At the lower end of an exoskeleton's leg, a yoke carries the ankle pin and lets the foot's sideways tilt be set. Positions are from the ankle axis, and outward from the leg bar's middle plane.

- Leg bar: its lug is 15.9 mm wide fore and aft and 14 mm thick. It starts 24 mm above the axis and widens from 55 mm up. An M5 screw runs fore and aft through it, 38 mm up. The lug tilts 8° each way to a stop, and is clamped.
- Ankle pin: 12 mm, pressed in, pointing inward. The foot's bearing runs against a face 9 mm outward.
- Two 5 mm stop pins, pressed in 13.5 mm ahead of and behind the axis.
- The foot's bracket sweeps 19 mm above the axis, inside that face.
- A 2 mm sensor lead comes down the middle.
- A cap is held by two M3 screws, 21.5 mm up, 11 mm fore and aft.
- Load: 27 N m of sideways roll.
- 200 a year.

Roll is the load that counts, and it bends the plate that carries the pin. I make that plate 9 mm thick in 7075. Its weakest line runs through the cap's screw holes and the middle slot, where about 19 mm of width remain: 27,000/(19 × 9²/6) = 105 MPa.

The upper part is a fork with 7 mm cheeks and a 16 mm gap, 0.1 mm over the lug. Its floor lies 8.76 mm from the bar's middle, where the lug lands at 8° of tilt, should roll overcome the clamp. One cheek is drilled and the other threaded for the M5 clamp screw.

A 5 mm slot runs from the top down to 5.5 mm above the pin's bore. It splits the fork, so the cheeks can close on the lug, and the sensor lead lies in it. The fork ends 26 mm above the axis, clear of the foot's sweep. Round the pins the yoke widens from 30 to 38 mm. It is milled from both sides, cross-drilled in a jig and anodised.

The part in CadQuery (millimetres):

```python
"""Ankle yoke.

x runs down from the ankle axis, y fore and aft, and z outward; the leg bar's middle plane is at z = -1.
"""

from math import cos, radians, tan
import cadquery as cq

ANKLE_FIT = 38
FIT_RANGE = 8
SEAT_P7 = -0.015
BAR_Z0 = -8
BAR_Z1 = 6
BAR_MID = (BAR_Z0 + BAR_Z1) / 2
ANKLE_SEAT = 12
LUG_W = 16
BRACKET_FACE = 8
PIN_D = 12
BUSH_FLANGE_T = 1
YOKE_FACE = BAR_MID + BRACKET_FACE + BUSH_FLANGE_T
YOKE_TOP, YOKE_HALF, YOKE_EYE_HALF, YOKE_END, YOKE_STEP = 17, 15, 19, 11, -23
ANKLE_STOP_R = 13.5
ANKLE_STOP_D = 5
YOKE_SCREWS = [(-21.5, -11), (-21.5, 11)]
CLEAR = {3: 3.4, 4: 4.5, 5: 5.5, 6: 6.6}


def fit_face(seat):
    """How far from a fitting hinge's pin the face lies on which its lug stops."""
    return round((BAR_Z1 - BAR_MID) / cos(radians(FIT_RANGE)) + seat * tan(radians(FIT_RANGE)) + 0.005, 2)


def slot(w, x0, x1, z0, z1):
    """A slot along x between two centres."""
    return (
        cq.Workplane("XY", origin=((x0 + x1) / 2, 0, z0))
        .slot2D(abs(x1 - x0) + w, w)
        .extrude(z1 - z0)
    )


ACROSS = cq.Plane(origin=(0, 0, BAR_MID), xDir=(1, 0, 0), normal=(0, 1, 0))  # the fitting hinges' axis is its z
YOKE_X0, YOKE_SEAT_Z, YOKE_SLOT = -ANKLE_FIT - ANKLE_SEAT, BAR_MID + fit_face(ANKLE_SEAT), (5, -55, -14)
YOKE_X1 = -ANKLE_FIT + ANKLE_SEAT
ANKLE_STOPS = [(0, -ANKLE_STOP_R), (0, ANKLE_STOP_R)]


def yoke_blank():
    half = [(YOKE_X0, YOKE_HALF), (YOKE_STEP, YOKE_HALF), (-8, YOKE_EYE_HALF), (YOKE_END, YOKE_EYE_HALF)]
    return (
        cq.Workplane("XY", origin=(0, 0, BAR_Z0))
        .polyline(half + [(x, -y) for x, y in reversed(half)])
        .close()
        .extrude(YOKE_TOP - BAR_Z0)
        .edges("|Z")
        .edges(cq.selectors.BoxSelector((YOKE_STEP - 1, -20, BAR_Z0), (-7, 20, YOKE_TOP)))
        .fillet(20)
        .edges("|Z").edges("<X").fillet(2)
        .edges("|Z").edges(">X").fillet(9)
    )


def make_ankle_yoke():
    under_eye = cq.Workplane("XY", origin=(YOKE_X1, 0, BAR_Z0)).box(
        YOKE_END - YOKE_X1, 4 * YOKE_HALF, YOKE_FACE - BAR_Z0, centered=(False, True, False)
    )
    lug_gap = cq.Workplane("XY", origin=(YOKE_X0, 0, BAR_Z0)).box(
        YOKE_X1 - YOKE_X0, LUG_W, YOKE_SEAT_Z - BAR_Z0, centered=(False, True, False)
    )
    eye_holes = (
        cq.Workplane("XY", origin=(0, 0, YOKE_FACE))
        .circle(PIN_D / 2)
        .pushPoints(ANKLE_STOPS)
        .circle((ANKLE_STOP_D + SEAT_P7) / 2)
        .pushPoints(YOKE_SCREWS)
        .circle(CLEAR[3] / 2)
        .extrude(YOKE_TOP - YOKE_FACE)
    )
    return (
        yoke_blank()
        .cut(under_eye)
        .cut(lug_gap)
        .cut(slot(*YOKE_SLOT, YOKE_SEAT_Z, YOKE_TOP))  # takes the foot's lead, and lets the cheeks close on the lug
        .cut(eye_holes)
        .cut(cq.Workplane(ACROSS).moveTo(-ANKLE_FIT, 0).circle(5.3 / 2).extrude(-YOKE_HALF))
        .cut(cq.Workplane(ACROSS).moveTo(-ANKLE_FIT, 0).circle(5 / 2).extrude(YOKE_HALF))
    )


result = make_ankle_yoke()
```
